The flanks of a small drone's body are to show real metal, and each arm is mounted there. One flat part should serve left and right.

- Datum: x aft, z up from the floor, in the plate's plane.
- Chassis behind: pegs 1.3 mm at (−25, 78.5) and (42.2, 77); 1.7 mm screws at (23.2, 79.3) and (−38, 78.9).
- Arm socket in front, centred at (0, 69.93): spigot 9.9 mm, through which six wires pass; pegs 2 mm at x ±14; 1.7 mm screws at x ±9.5, 5.6 above and below centre. 
- Load from the arm: 2,030 N mm tipping and 2,300 N mm twisting in the plate's plane.
- A warm video module stands behind x −37.5 to −19, z 51.5 to 72.5, and needs air.
- Room: x −42 to 49, z 42.4 to 97.
- 100,000 a year, as light as possible.

A flat part with many holes, at 100,000 a year, is a job for a progressive die. 5052-H32 sheet of 0.6 mm blanks cleanly and is anodised black.

If the socket's two pegs alone took the twist, each would press with 2,300 / 28 = 82 N on 2 × 0.6 mm of edge. That is 68 MPa, well below the sheet's yield of about 190 MPa. The tipping load goes through the screws into the chassis, and the plate is clamped between.

The root hole is 10 mm, so the spigot lines it and the wires never touch the cut edge. Peg holes are 0.1 to 0.15 mm over their pegs; screw holes are 1.9 mm.

Six slots, 3 mm high, open the front to the video module. Nine windows take out weight, and no bridge between them is narrower than 1.3 mm, about twice the thickness. Four further 1.45 mm holes complete the pattern. Corners are rounded by 0.5 mm in the windows and 1 mm outside.

The part in CadQuery (millimetres):

```python
"""Side plate, drawn lying flat: y here is the brief's z, and the thickness runs along z."""

from math import radians, tan
import cadquery as cq

SPAN = 92  # centre to each rotor axis, along and across
BOOM_Z = 85
TILT = 10.5  # rise of the cross tubes
GAP = 0.1
CLEAR_D = 1.9
PLATE_Y = 10.7
PLATE_T = 0.6
ROOT_Z = BOOM_Z - (SPAN - PLATE_Y) * tan(radians(TILT))
SOCKET_SCREWS = [(x, z) for x in (-9.5, 9.5) for z in (-5.6, 5.6)]
SOCKET_PEG_X = 14
SOCKET_PEG_D = 2
FLOOR_Z = 42.4
POD_END = 49
PLATE_SIDE = [(-36.5, FLOOR_Z + GAP), (POD_END - 0.5, FLOOR_Z + GAP), (POD_END - 0.5, 85), (14, 85), (9, 96), (-14, 96), (-19.5, 85.6), (-33, 81.6), (-41, 81.6), (-41, 49)]
PLATE_VENT_Z, PLATE_VENT_H, PLATE_VENT_X = (61, 67.9, 74.8), 3, ((-36.5, -28.4), (-23.4, -20.3))
PLATE_WINDOWS = [[(26, 77), (35.8, 77), (35.8, 69), (26, 64.5)], [(26, 78.4), (35, 78.4), (35, 79.6), (26, 79.6)], [(41, 63), (46, 63), (46, 73.5), (41, 73.5)],
                 [(17.5, 47), (30, 53), (32, 55.5), (32, 61.6), (17.5, 55)], [(31.8, 50.2), (39.8, 50.2), (39.8, 54), (36.5, 58.5), (36.2, 62.5), (34.6, 62.5), (34.6, 54)],
                 [(20, 45.3), (39.8, 45.3), (39.8, 48.9), (28, 48.9)],
                 [(40.5, 57.8), (44.6, 57.8), (44.6, 60.2), (40.5, 60.2)], [(-33.5, 51.4), (-26, 51.4), (-26, 56.4), (-33.5, 56.4)], [(-21.5, 47.6), (-13.5, 47.6), (-13.5, 51), (-21.5, 51)]]
PLATE_PEGS = [(-25, 78.5), (42.2, 77)]
PEG_HOLE_D = 1.45
PLATE_HOLES = [(-26.3, 64.7), (-24.5, 48), (38.3, 77.2), (42.2, 48)]
PLATE_SCREWS = [(23.2, 79.3), (-38, 78.9)]
PLATE_CORNER = 0.5
ROOT_HOLE_D = 10  # the socket's spigot lines it


def profile(points, radius):
    """A polygon with rounded corners, as thick as the plate."""
    return cq.Workplane("XY").polyline(points).close().extrude(PLATE_T).edges("|Z").fillet(radius)


def corners(x0, x1, y0, y1):
    return [(x0, y0), (x1, y0), (x1, y1), (x0, y1)]


def plate_windows():
    return PLATE_WINDOWS + [corners(x0, x1, z - PLATE_VENT_H / 2, z + PLATE_VENT_H / 2) for x0, x1 in PLATE_VENT_X for z in PLATE_VENT_Z]


def plate_holes():
    """The holes, as (points, diameter)."""
    screws = PLATE_SCREWS + [(x, ROOT_Z + z) for x, z in SOCKET_SCREWS]
    root = [([(0, ROOT_Z)], ROOT_HOLE_D), ([(s * SOCKET_PEG_X, ROOT_Z) for s in (-1, 1)], SOCKET_PEG_D + GAP)]
    return [(screws, CLEAR_D), (PLATE_PEGS + PLATE_HOLES, PEG_HOLE_D)] + root


plate = profile(PLATE_SIDE, 2 * PLATE_CORNER)
for window in plate_windows():
    plate = plate.cut(profile(window, PLATE_CORNER))
for points, d in plate_holes():
    plate = plate.cut(cq.Workplane("XY").pushPoints(points).circle(d / 2).extrude(PLATE_T))

result = plate
```
